- End wall and main beam of a four-wheeled robot, with two wheel drives inside it, back to back. Datum: the beam's middle, on its centreline.
- Each drive slides in from its end. Its housing is 76.2 mm wide, 63 mm high and 75.5 mm long, and ends flush with the beam at 241.5 mm from the middle.
- The housing stands on the beam's floor, with M6 threads facing down at 172 and 231 mm from the middle, 30 mm either side of the centreline.
- The motors are 54 mm across. Each has a plug 18 mm from the middle, facing the equipment bay and reaching 41 mm from the motor's axis.
- The plugs must be reached with the drives in place, and the motors' heat must get out.
- Load: 273 N up at a wheel 314 mm from the middle, with 153 N sideways at the ground, 127 mm below the axle.
- Outdoors, damp ground; water must drain.
- 60 a year.

The beam has to swallow two complete drives, so a closed section does the work of wall, beam and motor case at once. Standard 4 x 3 x 1/8 inch 6061-T6 tube is 95.25 x 69.85 mm inside. That leaves 6.8 mm over the housing and 6.6 mm beyond the motor's plug. It is sawn to 482.9 mm and milled, with no forming.

Three windows of 80 x 44 mm in the bay wall let out heat, and the middle one takes the plugs. A fourth in the top opens the tube above them. Their 12 mm corners suit a stout cutter.

The moment at mid-length is at most 273 x 0.314 + 153 x 0.127 = 105 N m. Through the windows about 18,000 mm³ of section modulus is left, so the stress is about 6 MPa.

Eight 6.6 mm holes in the floor take the housings' M6 screws, and a ninth in the middle drains the tube.

CAD program (FreeCAD, mm):

```python
"""Cross tube. End wall and mount of two drives. X runs along it, +Y faces the bay."""

import FreeCAD as App
import Part
from FreeCAD import Vector

CLEAR = {3: 3.4, 5: 5.5, 6: 6.6, 8: 9.0}
WIDTH = 489
PLATE = 3.04
TUBE_W, TUBE_H, TUBE_WALL, TUBE_R = 101.6, 76.2, 3.175, 0.5  # 4 x 3 x 1/8 inch tube, section
BAY_W = WIDTH - 2 * PLATE
TUBE_L = BAY_W
WINDOW, WINDOW_R, WINDOW_PITCH = (80, 44), 12, 110  # they open each tube to the bay, for the motors' plugs and their heat
DRAIN_D = CLEAR[6]
MOTOR_X = 166  # the two motors of a tube stand back to back
BLOCK_SCREW_Z = (6, 65)
BLOCK_SCREW_Y = 30
BLOCK_SCREW_X = [MOTOR_X + z for z in BLOCK_SCREW_Z]

tube = Part.makeBox(TUBE_L, TUBE_W, TUBE_H, Vector(-TUBE_L / 2, -TUBE_W / 2, -TUBE_H / 2))
tube = tube.makeFillet(TUBE_R, [e for e in tube.Edges if abs(e.Length - TUBE_L) < 1e-6])
inner_w, inner_h = TUBE_W - 2 * TUBE_WALL, TUBE_H - 2 * TUBE_WALL
bore = Part.makeBox(TUBE_L + 2, inner_w, inner_h, Vector(-TUBE_L / 2 - 1, -inner_w / 2, -inner_h / 2))
tube = tube.cut(bore)

window = Part.makeBox(WINDOW[0], WINDOW[1], TUBE_H, Vector(-WINDOW[0] / 2, -WINDOW[1] / 2, 0))
window = window.makeFillet(WINDOW_R, [e for e in window.Edges if abs(e.Length - TUBE_H) < 1e-6])
cuts = [window]

down = Vector(0, 0, -1)
cuts.append(Part.makeCylinder(DRAIN_D / 2, TUBE_H, Vector(0, 0, 0), down))
for x in BLOCK_SCREW_X:
    for sx in (-1, 1):
        for sy in (-1, 1):
            cuts.append(Part.makeCylinder(CLEAR[6] / 2, TUBE_H, Vector(sx * x, sy * BLOCK_SCREW_Y, 0), down))

side_window = window.rotated(Vector(0, 0, 0), Vector(1, 0, 0), -90)
for i in (-1, 0, 1):
    cuts.append(side_window.translated(Vector(i * WINDOW_PITCH, 0, 0)))

for c in cuts:
    tube = tube.cut(c)

result = tube.removeSplitter()
Part.show(result)
```
